- A sole strip that ties the toe spring of a prosthetic foot to its heel spring and spreads their load into a rubber foot shell.
- Datum: on the ankle adapter's axis, level with the base of the pyramid on its top; x back, z up (mm).
- Toe spring: flat underside at z −128, ending at x −138, with M5 screws at x −131.5 and −121.
- Heel spring: underside sloping down to the back at 11°, z −123.5 at x 33, ending at x 56, with M5 screws at x 33 and 44.
- The shell grips a 40 mm width at both ends.
- Either end may carry 1,300 N. The ball gives about 4 mm under body weight, and the strip must not hinder that.
- Wet shoes. 1,500 a year.

The strip has to join two springs without becoming a third. It is 1.52 mm spring steel, and only 24 mm wide in the middle. There its stiffness is 24 × 1.52³ against 41 × 4.76³ for one forefoot leaf 41 mm wide and 4.76 mm thick, about 2%.

Between the ends it rises in an arch, nearly 18 mm above the ball. When toe and heel move apart, the arch flattens. A straight strip would pull tight and hold them back.

Both ends are 40 mm wide, which spreads the load over the rubber and fills the shell's grip. They lie flat against the springs, the heel end at 11°. Four 5.5 mm holes take the M5 screws. The first is 6.5 mm from the toe's tip and leaves 3.75 mm of steel in front of it.

The blank is laser-cut and rolled to bends of 40 to 60 mm radius, then painted against the wet.

The part in build123d (millimetres):

```python
"""Base leaf."""

import math
from build123d import *

HEEL_PAD_X = 24
LEAF_W = 40
LEAF_ANGLE = 47
LEAF_START = (18, -16)
LEAF_CORNER = 2.5
FORE_T, HEEL_T, BASE_LEAF_T, LEAF_GAP = 4.76, 3.04, 1.52, 1.52  # peened spring steel with rounded edges
BASE_WIDTHS = (LEAF_W, LEAF_W, 24, 24, 24, LEAF_W, LEAF_W)
LEAF_WINDOW_D = 17
LEAF_WINDOW_AT = 12.5
HEEL_BEND, HEEL_R, HEEL_SLOPE, HEEL_ENDS = 44.6, (38, 34.5), 11, (56, 26)  # outer and inner leaf
FORE_END = -138
BALL_Z = -128
TOE_BOLTS, HEEL_BOLTS, M5_CLEAR = (-131.5, -121), (33, 44), 5.5  # they tie the base leaf to the others


def sind(a):
    return math.sin(math.radians(a))


def cosd(a):
    return math.cos(math.radians(a))


def tand(a):
    return math.tan(math.radians(a))


FLIP = Rot(180, 0, 0)
LOW = (Align.CENTER, Align.CENTER, Align.MIN)


def strokes(points, closed=True):
    """Lines and arcs through points: (u, v), (u, v, corner radius), or (u, v, 0, R) if it is reached by an arc (R > 0 turns left). Each stroke is (from, to, R), with R = 0 for a line."""
    count, ends = len(points), []
    for k, p in enumerate(points):
        here = Vector(p[0], p[1])
        if len(p) == 3 and p[2] and (closed or 0 < k < count - 1):
            a, b = (here - Vector(*points[k - 1][:2])).normalized(), (Vector(*points[(k + 1) % count][:2]) - here).normalized()
            turn = math.atan2(a.cross(b).Z, a.dot(b))
            back = p[2] * math.tan(abs(turn) / 2)
            ends += [(here - a * back, 0), (here + b * back, math.copysign(p[2], turn))]
        else:
            ends.append((here, p[3] if len(p) == 4 else 0))
    pairs = zip(ends, ends[1:] + ends[:closed])
    return [((a.X, a.Y), (b.X, b.Y), r) for (a, _), (b, r) in pairs if (b - a).length > 1e-6]


def outline(points, plane=Plane.XY):
    with BuildSketch(plane) as sketch:
        with BuildLine():
            for a, b, r in strokes(points):
                RadiusArc(a, b, -r) if r else Line(a, b)
        make_face()
    return sketch.sketch


def side_view(points):
    return outline(points, Plane.XZ)


def mirrored(points):
    """An outline and its mirror image across the u axis, as one."""
    return points + [(p[0], -p[1], *p[2:]) for p in points[::-1] if p[1]]


def on_leaves(along, deep):
    """A point of the clamped stack of leaves: along from its upper end, deep from its top face."""
    return (LEAF_START[0] - along * cosd(LEAF_ANGLE) + deep * sind(LEAF_ANGLE), LEAF_START[1] - along * sind(LEAF_ANGLE) - deep * cosd(LEAF_ANGLE))


FORE_DEEP = [k * (FORE_T + LEAF_GAP) for k in range(3)]  # the leaves stand apart in the clamp, and touch only at their tips
HEEL_DEEP = [FORE_DEEP[2] + k * (HEEL_T + LEAF_GAP) for k in range(2)]
STACK_T = HEEL_DEEP[1] + HEEL_T
HEEL_CENTRE = on_leaves(HEEL_BEND, HEEL_DEEP[0] + HEEL_R[0])
LEAF_PLANE = Plane((LEAF_START[0], 0, LEAF_START[1]), x_dir=(-cosd(LEAF_ANGLE), 0, -sind(LEAF_ANGLE)), z_dir=(sind(LEAF_ANGLE), 0, -cosd(LEAF_ANGLE)))
LEAF_WINDOW = LEAF_PLANE.location * Pos(LEAF_WINDOW_AT, 0, 0)


def heel_line(x, up=0.0):
    """The height of the outer heel leaf's underside along its tail, or of a line that lies so far above it."""
    return HEEL_CENTRE[1] + (up - HEEL_R[0]) / cosd(HEEL_SLOPE) - (x - HEEL_CENTRE[0]) * tand(HEEL_SLOPE)


TOE_TIES = [Pos(x, 0, BALL_Z) * FLIP for x in TOE_BOLTS]
HEEL_TIES = [Pos(x, 0, heel_line(x)) * Rot(0, HEEL_SLOPE, 0) for x in HEEL_BOLTS]


def base_path():
    """The base leaf's lower face, from heel to toe."""
    sole = BALL_Z - BASE_LEAF_T
    heel = [(x, heel_line(x, -BASE_LEAF_T)) for x in (HEEL_ENDS[0] - 0.3, HEEL_PAD_X + 4, -2)]
    return [*heel[:2], (*heel[2], 60), (-40, -109.5, 50), (-88, sole, 40), (-110, sole), (FORE_END, sole)]


def leaf_strokes(path, widths):
    """The strokes of a leaf's path, each with its widths at both ends: a bend keeps its width, and the straights taper."""
    straights, out = 0, []
    for a, b, r in strokes(path, False):
        out.append((a, b, r, widths[straights], widths[straights + (not r)]))
        straights += not r
    return out


path = base_path()
thickness = BASE_LEAF_T
widths = BASE_WIDTHS
holes = ()
ties = TOE_TIES + HEEL_TIES
slot = 0

runs = leaf_strokes(path, widths)
with BuildPart() as part:
    for k, (a, b, r, w0, w1) in enumerate(runs):
        chord = Vector(b[0] - a[0], 0, b[1] - a[1])
        if r:
            half = math.degrees(math.asin(chord.length / 2 / r))
            start, end = (Vector(p) + Vector(chord.Z, -chord.X).normalized().rotate(Axis.Z, way * half) * thickness for p, way in ((a, -1), (b, 1)))
            extrude(side_view([a, (*b, 0, r), (end.X, end.Y), (start.X, start.Y, 0, -r - thickness)]), amount=w0 / 2, both=True)
        else:
            plan = mirrored([(0, w0 / 2, LEAF_CORNER * (k == 0)), (chord.length, w1 / 2, LEAF_CORNER * (k == len(runs) - 1))])
            up = Vector(chord.Z, 0, -chord.X).normalized()
            extrude(outline(plan, Plane((a[0], 0, a[1]), x_dir=chord, z_dir=up)), amount=thickness, dir=up)
    for place, d in holes:
        with Locations(place):
            Cylinder(d / 2, STACK_T + 1, align=LOW, mode=Mode.SUBTRACT)
    for place in ties:
        with Locations(place):
            Cylinder(M5_CLEAR / 2, 2 * FORE_T + 1, mode=Mode.SUBTRACT)
    if slot:
        with BuildSketch(LEAF_WINDOW):
            SlotOverall(slot, LEAF_WINDOW_D, rotation=90)
        extrude(amount=STACK_T, mode=Mode.SUBTRACT)

result = part.part
```
